- Closes the front of a 40 mm air cylinder and guides its 16 mm piston rod, 15.93 mm over the chrome, with about 0.05 mm of play after anodising.
- Distances are from the body's front face. The 42 mm seat ends in a shoulder at 7.4 mm, and the 40 mm bore follows, with a 30 degree lead-in from 41 mm.
- A 42 x 1.75 retaining ring lies at 3 to 4.75 mm in a groove 44.5 mm across. Its lugs reach in to 32.7 mm diameter.
- Air enters the bore through a 2.8 mm hole at 14 mm and must not be covered.
- A stop tube, 35 mm across, its 20 mm bore chamfered by 0.5 mm, lies from 12 to 22 mm and must stay on this part.
- Seals: U-cup 16 x 22 x 4 on the rod, O-ring 37.5 x 1.5 to the bore.
- Load: 1.0 MPa, and stops of up to 6.1 kN toward the front.
- Runs on oil-free air. 8,000 a year.

The rod bearing, both seal grooves and the outside must share one axis, so they are turned in one chucking from 6061-T6. Hard anodising lets the rod run directly in the bore, without a bush.

- The flange is 41.9 mm across and 2.5 thick. It fills the seat up to 0.15 mm behind the ring, so the ring always springs in. A chamfer on its inner edge clears the seat's corner.
- The 28 mm boss passes inside the ring's lugs and makes room for the rod seal.
- The O-ring sits on the 39.8 mm pilot. At 40.5 mm across it passes the ring groove untouched, then is squeezed by a fifth in the bore.
- The pilot ends at 12 mm, short of the air hole.
- A 20.04 mm spigot, 3 mm long, holds the stop tube by a press fit. The rod's bearing ends where the pressed length begins, so squeezing the spigot hardly tightens it.

The part in CadQuery (millimetres):

```python
"""Collar. z = 0 is its own front face, 1 mm behind the body's front face; z runs toward the rear."""

import math
import cadquery as cq

BORE = 40
EDGE = 0.3  # broken edges
LEAD = 0.5  # lead-in chamfers
TAN30 = math.tan(math.radians(30))
MOUTH_D = 42
RING_DEPTH = 3
RING_T = 1.75
RING_PLAY = 0.15  # lets a ring spring in at any tolerance; air pushes the collar out against it
COVER_DEPTH = RING_DEPTH + RING_T + RING_PLAY  # outer face of the flange, from the body's front face
FRONT_SEAT = 7.4
ROD_D = 16
COVER_D = MOUTH_D - 0.1  # centres the collar; 0.05 or more of play is left after anodising
COLLAR_PILOT_D, COLLAR_PILOT_END, COLLAR_L = BORE - 0.2, 11, 14
COLLAR_X, COLLAR_BOSS_D = 1, 28
COLLAR_FLANGE = (COVER_DEPTH - COLLAR_X, FRONT_SEAT - COLLAR_X)
COLLAR_GASKET_Z, COLLAR_GASKET_W, COLLAR_GASKET_D = 7.9, 2, 37.6  # on the pilot, so that the gasket passes the ring groove untouched
ROD_SEAL_Z = 1.5
ROD_SEAL_GROOVE_W = 4.5
ROD_SEAL_D = 22
SPACER_BORE = 20
SPIGOT_D = SPACER_BORE + 0.04  # the stop tube is pressed on it
SPIGOT_BORE, BEARING_END = 17, 11.5  # the rod's bearing ends where the press fit begins, behind the stop tube's chamfer
BEARING_LEAD = (SPIGOT_BORE - ROD_D) / 2 / TAN30


def half_section(*points):
    """A turned piece's outline, as (diameter, z) corners."""
    return cq.Workplane("XZ").polyline([(d / 2, z) for d, z in points]).close()


def groove_section(d0, d1, z0, z1):
    return half_section((d0, z0), (d1, z0), (d1, z1), (d0, z1))


def rims(part, *places):
    """The round edges of a turned piece at (diameter, z)."""
    return part.edges("%CIRCLE").filter(
        lambda e: any(abs(2 * e.radius() - d) < 1e-4 and abs(e.Center().z - z) < 1e-4 for d, z in places))


front, back = COLLAR_FLANGE
gasket = (COLLAR_GASKET_Z, COLLAR_GASKET_Z + COLLAR_GASKET_W)
seal = (ROD_SEAL_Z, ROD_SEAL_Z + ROD_SEAL_GROOVE_W)
collar = half_section((ROD_D, 0), (COLLAR_BOSS_D, 0), (COLLAR_BOSS_D, front), (COVER_D, front), (COVER_D, back),
                      (COLLAR_PILOT_D, back), (COLLAR_PILOT_D, COLLAR_PILOT_END), (SPIGOT_D, COLLAR_PILOT_END), (SPIGOT_D, COLLAR_L),
                      (SPIGOT_BORE, COLLAR_L), (SPIGOT_BORE, BEARING_END + BEARING_LEAD), (ROD_D, BEARING_END)
                      ).revolve(360, (0, 0), (0, 1))
collar = rims(collar, (COLLAR_BOSS_D, 0)).chamfer(LEAD)
collar = rims(collar, (ROD_D, 0), (COVER_D, front), (COLLAR_PILOT_D, COLLAR_PILOT_END), (SPIGOT_D, COLLAR_L), (SPIGOT_BORE, COLLAR_L)).chamfer(EDGE)
collar = rims(collar, (COVER_D, back)).chamfer(EDGE)  # clears the corner radius of the seat, so that the flange goes home and leaves the ring its room
collar = collar.cut(groove_section(COLLAR_GASKET_D, MOUTH_D, *gasket).revolve(360, (0, 0), (0, 1)))
collar = collar.cut(groove_section(0, ROD_SEAL_D, *seal).revolve(360, (0, 0), (0, 1)))

result = collar
```
